- Joins a suction cup to its stem and to two vacuum hoses. Datum: the cup's top face.
- Above: the stem's foot, with an M5 thread 8.3 mm deep on the same axis. It may sit up to 11 mm above the datum.
- Below: the cup's rubber neck, bore 5.6 mm and 6 mm long, then a chamber of 9 mm, 8.8 mm deep. The cup must push on and pull off by hand, and seal.
- Two hose barbs face each other across the axis. Each has an M5 thread that enters 3.65 mm, a hexagon 7 mm across flats and a gasket 6.8 mm across that needs a flat seat all round.
- Vacuum of 60 kPa links the cup and both barbs; nothing may leak to the stem.
- 2,400 a year.

The gaskets settle the stock. Each needs a flat seat 6.8 mm wide, and hexagon bar of 12 mm has flats of 6.9 mm; on 11 mm bar they are only 6.4 mm. So I turn the head from 12 mm hexagon bar in C360 brass, both ends, and the bar's own flats become the seats and take a spanner. It is then cross-drilled, tapped and chrome-plated.

The hexagon is 9 mm high, which leaves 1.1 mm above and below each gasket. One M5 hole across the middle serves both barbs. Their ends stay 4.7 mm apart, clear of the 3 mm air bore that comes up from the cup. That bore stops at the cross hole, so the M5 stud above is solid and can't leak.

The spigot is 6.4 mm and stretches the cup's neck by 14 %, which makes the seal. Below it a 9 mm bead keeps the cup on, tapering to 5.4 mm so that the neck slides over it.

The model, in FreeCAD:

```python
"""Head. Stud above, cup spigot below, and one M5 cross hole along y for both barbs."""

from math import cos, radians, sin, sqrt, tan

import FreeCAD as App
import Part
from FreeCAD import Vector

M5 = 5
M5_LEAD = 0.6
RELIEF_D, RELIEF_W = 3.8, 1.2
HEX_CHAMFER = 30
HEAD_AF, HEAD_H = 12, 9
STUD_L = 7
SPIGOT_D, SPIGOT_L = 6.4, 6
BEAD_D, BEAD_LAND, BEAD_L, BEAD_TIP = 9, 1, 4, 5.4
AIR_BORE, PORT_MOUTH = 3, 0.1


def corner_r(across_flats):
    return across_flats / sqrt(3)


def hex_land(across_flats):
    """Radius of the flat end face inside a hexagon's chamfer."""
    return across_flats / 2 - 0.1


def hexagon(across_flats, height):
    """A hexagon on z = 0, corners on x, chamfered at both ends."""
    land = hex_land(across_flats)
    wide = land + height / tan(radians(HEX_CHAMFER))
    r = corner_r(across_flats)
    points = [Vector(r * cos(radians(60 * i)), r * sin(radians(60 * i)), 0) for i in range(6)]
    body = Part.Face(Part.makePolygon(points + points[:1])).extrude(Vector(0, 0, height))
    body = body.common(Part.makeCone(land, wide, height))
    return body.common(Part.makeCone(wide, land, height))


nose = -SPIGOT_L - BEAD_L
head = hexagon(HEAD_AF, HEAD_H)

# Stud with its thread relief
relief = Part.makeCylinder(RELIEF_D / 2, RELIEF_W, Vector(0, 0, HEAD_H))
stud = Part.makeCylinder(M5 / 2, STUD_L - RELIEF_W - M5_LEAD, Vector(0, 0, HEAD_H + RELIEF_W))
lead = Part.makeCone(M5 / 2, M5 / 2 - M5_LEAD, M5_LEAD, Vector(0, 0, HEAD_H + STUD_L - M5_LEAD))

# Spigot with its bead
spigot = Part.makeCylinder(SPIGOT_D / 2, SPIGOT_L, Vector(0, 0, -SPIGOT_L))
bead = Part.makeCylinder(BEAD_D / 2, BEAD_LAND, Vector(0, 0, -SPIGOT_L - BEAD_LAND))
tip = Part.makeCone(BEAD_TIP / 2, BEAD_D / 2, BEAD_L - BEAD_LAND, Vector(0, 0, nose))

head = head.multiFuse([relief, stud, lead, spigot, bead, tip]).removeSplitter()

# Air way from the cup to the barbs
head = head.cut(Part.makeCylinder(AIR_BORE / 2, HEAD_H / 2 - nose, Vector(0, 0, nose)))
head = head.cut(Part.makeCylinder(M5 / 2, 2 * HEAD_AF, Vector(0, -HEAD_AF, HEAD_H / 2), Vector(0, 1, 0)))
mouth_r = M5 / 2 + PORT_MOUTH
for side in (-1, 1):
    head = head.cut(Part.makeCone(mouth_r, 0, mouth_r, Vector(0, side * HEAD_AF / 2, HEAD_H / 2), Vector(0, -side, 0)))

result = head.removeSplitter()
Part.show(result)
```
